- Carries the last gear of a rail cart's reducer, and drives a wheel from each end.
- Datum: z = 0 at the middle of the case.
- Ball bearings 50 × 90 × 20 fill z = 50 to 70 on both sides.
- The gear lies from z = −50 to 6, with a 52 bore and a 16 × 10 × 45 key.
- Two 48 × 62 × 8 seals on each side lie between z = 74.5 and 90.5. They are pushed on from the ends.
- Coupling hubs start at z = ±95: 42 bore, 66 outside, 12 × 8 × 45 key. The shaft may enter them by up to 75.
- Torque at the gear: 585 N m rated, 1,170 peak. On a dry rail, at a friction of 0.2, one loaded wheel slips at about 670.
- Tooth load at peak: 15 kN, at z = −19.
- 30 a year.

Everything is pushed on from the ends, so the diameters must fall outward: 57, 52, 50, 48, 42. I turn the shaft from 60 mm C45 bar and grind the seats and seal tracks.

The gear stops against a 57 collar at z = 6, and the left bearing holds it from the other side. The seal track is 48, so a 50 bearing passes over it without scoring it. A taper 4 long at its end leads the lips on. The 42 ends enter the hubs by 52, which makes the shaft 294 long.

Gear and hubs are pressed on with 0.05 interference. On a hub that gives about 74 MPa, and at a friction of 0.12 it alone carries some 1.2 kN m. The keys are a second hold.

At the keyed end, on the 37 left under the keyway, 670 N m is 67 MPa in shear. Under the gear, 15 kN bends the shaft by about 400 N m, or 42 MPa.

The part in FreeCAD (millimetres):

```python
"""Output shaft."""

import FreeCAD as App
import Part
from FreeCAD import Vector

BEARING_FIT = 0.012
HUB_FIT = 0.05
KEY_FIT = 0.03
COUPLING_KEY = (42, 12, 8, 45, 5, 3.3)
OUTPUT_KEY = (52, 16, 10, 45, 6, 4.3)
OUTPUT_BEARING = (50, 90, 20)
OUTPUT_SEAL = (48, 62, 8)  # two a side, fitted and renewed from outside over a sleeve that covers the keyway; the bearing passes clear of their track
LIP_LEAD_DROP = 3.5
LIP_LEAD_L = 4
CASE_ROOM = 50
GEAR_3_Z = (-44, 6)
OUTPUT_END = 147
COUPLING_FROM = 95


def stepped(start, steps, edge=0.5):
    """The (r, z) line of a shaft from its steps (diameter, z of the step's end), with its outer corners chamfered."""
    line = []
    for k, (d, end) in enumerate(steps):
        drops = [(d - steps[j][0]) / 2 if 0 <= j < len(steps) else edge for j in (k - 1, k + 1)]
        first, last = (edge if drop >= edge else 0 for drop in drops)
        line += [(d / 2 - first, start), (d / 2, start + first), (d / 2, end - last), (d / 2 - last, end)]
        start = end
    return list(dict.fromkeys(line))


def half_section(outside):
    """Half of a turned piece's section, from the line of its outside."""
    line = [*outside, (0, outside[-1][1]), (0, outside[0][1]), outside[0]]
    return Part.Face(Part.makePolygon([Vector(r, 0, z) for r, z in line]))


def key_seat(key, z):
    """The floor of a keyway that faces +x, with the key's middle at z."""
    x = key[0] / 2 - key[4]
    r = (key[1] - KEY_FIT) / 2
    end = key[3] / 2
    straight = end - r
    a, b = Vector(x, -r, z - straight), Vector(x, -r, z + straight)
    c, d = Vector(x, r, z + straight), Vector(x, r, z - straight)
    return Part.Face(Part.Wire([
        Part.LineSegment(a, b).toShape(),
        Part.Arc(b, Vector(x, 0, z + end), c).toShape(),
        Part.LineSegment(c, d).toShape(),
        Part.Arc(d, Vector(x, 0, z - end), a).toShape(),
    ]))


STUB_SEAT = OUTPUT_END - COUPLING_FROM
OUTPUT_KEY_Z = COUPLING_FROM + STUB_SEAT / 2


def seat(bearing):
    return bearing[0] + BEARING_FIT


def bearing_end(bearing):
    return CASE_ROOM + bearing[2]


HUB_SEAT_R = (COUPLING_KEY[0] + HUB_FIT) / 2
OUTPUT_STUB = [  # from the bearing outward: the seals' track, its lead-in, and the coupling's seat
    (OUTPUT_SEAL[0] / 2, bearing_end(OUTPUT_BEARING)), (OUTPUT_SEAL[0] / 2, COUPLING_FROM - LIP_LEAD_L), ((OUTPUT_SEAL[0] - LIP_LEAD_DROP) / 2, COUPLING_FROM),
    (HUB_SEAT_R, COUPLING_FROM), (HUB_SEAT_R, OUTPUT_END - 0.5), (HUB_SEAT_R - 0.5, OUTPUT_END),
]
OUTPUT_MIDDLE = stepped(-bearing_end(OUTPUT_BEARING), [
    (seat(OUTPUT_BEARING), 0.5 - CASE_ROOM), (OUTPUT_KEY[0] + HUB_FIT, GEAR_3_Z[1]), (57, CASE_ROOM), (seat(OUTPUT_BEARING), bearing_end(OUTPUT_BEARING))])
OUTPUT_SHAFT = [*[(r, -z) for r, z in reversed(OUTPUT_STUB)], *OUTPUT_MIDDLE, *OUTPUT_STUB]
OUTPUT_KEYS = [(OUTPUT_KEY, (GEAR_3_Z[1] - CASE_ROOM) / 2), (COUPLING_KEY, -OUTPUT_KEY_Z), (COUPLING_KEY, OUTPUT_KEY_Z)]

shaft = half_section(OUTPUT_SHAFT).revolve(Vector(0, 0, 0), Vector(0, 0, 1), 360)
for key, z in OUTPUT_KEYS:
    shaft = shaft.cut(key_seat(key, z).extrude(Vector(key[2], 0, 0)))

result = shaft
Part.show(result)
```
